This is the base of a small welded bracket that carries the arm and torch of a circular welding carriage; 60 are needed a year. It lies on a flat platform with four M5 threads, 26 mm apart across and at -26 and +52 mm lengthwise, measured from the line through the rotation axis. An upright plate, 53 mm wide, is welded across its end at +70 mm. A 5 mm rib stands on the centre line in that corner and locates by a tab 10 mm long, centred 16 mm in front of the upright. The torch must be settable along the seam by at least 25 mm toward the upright's side. The load is about 11 N m of overhang and 30 N of cable pull, with spatter about.

The bracket has to slide and then clamp, so the base is a flat plate with long slots. It is laser-cut from 5 mm S235, which welds readily to the upright and the rib, and is powder-coated after welding.

The plate is 53 mm wide, like the upright, and 135 mm long. Four slots 5.5 mm wide lie 26 mm apart. Their centre lines run from -55 to -15 mm and from 14 to 57 mm, which lets the bracket move from 5 mm one way to 29 mm the other. A solid web more than 20 mm long stays between front and rear slots. Across 26 mm, the 11 N m overhang pulls the inner pair of screws with about 420 N, which M5 takes easily.

A slot of 5.2 x 10.2 mm takes the rib's tab with 0.2 mm of play, so the corner locates itself for welding. The two free corners are rounded to 8 mm.

CAD program (FreeCAD, mm):

```python
"""Bracket foot."""

import FreeCAD as App
import Part
from FreeCAD import Vector

CLEAR = {3: 3.4, 4: 4.5, 5: 5.5, 6: 6.6, 8: 9}
PATTERN = 26  # across, between the platform's two rows of M5 threads
BRACKET_W = 53
BRACKET_T = 5
BRACKET_CORNER = 8
BRACKET_FRONT = -65
BRACKET_BACK = 70
BRACKET_SLOTS = [(-55, -15), (14, 57)]
GUSSET_TAB, GUSSET_TAB_AT, TAB_PLAY = 10, 16, 0.2


def both(size):
    return -size / 2, size / 2


def slot(x, y0, y1, width):
    """A slot along y through the plate, its end centres at y0 and y1."""
    r = width / 2
    edges = [
        Part.LineSegment(Vector(x + r, y0, 0), Vector(x + r, y1, 0)),
        Part.Arc(Vector(x + r, y1, 0), Vector(x, y1 + r, 0), Vector(x - r, y1, 0)),
        Part.LineSegment(Vector(x - r, y1, 0), Vector(x - r, y0, 0)),
        Part.Arc(Vector(x - r, y0, 0), Vector(x, y0 - r, 0), Vector(x + r, y0, 0)),
    ]
    wire = Part.Wire([e.toShape() for e in edges])
    return Part.Face(wire).extrude(Vector(0, 0, BRACKET_T))


half = BRACKET_W / 2
part = Part.makeBox(BRACKET_W, BRACKET_BACK - BRACKET_FRONT, BRACKET_T, Vector(-half, BRACKET_FRONT, 0))
front_corners = [e for e in part.Edges if e.BoundBox.ZLength > BRACKET_T / 2 and e.CenterOfMass.y < 0]
part = part.makeFillet(BRACKET_CORNER, front_corners)

cutters = [slot(x, y0, y1, CLEAR[5]) for y0, y1 in BRACKET_SLOTS for x in both(PATTERN)]
tab_w, tab_l = BRACKET_T + TAB_PLAY, GUSSET_TAB + TAB_PLAY
cutters.append(Part.makeBox(tab_w, tab_l, BRACKET_T, Vector(-tab_w / 2, BRACKET_BACK - GUSSET_TAB_AT - tab_l / 2, 0)))

result = part.cut(cutters)
Part.show(result)
```
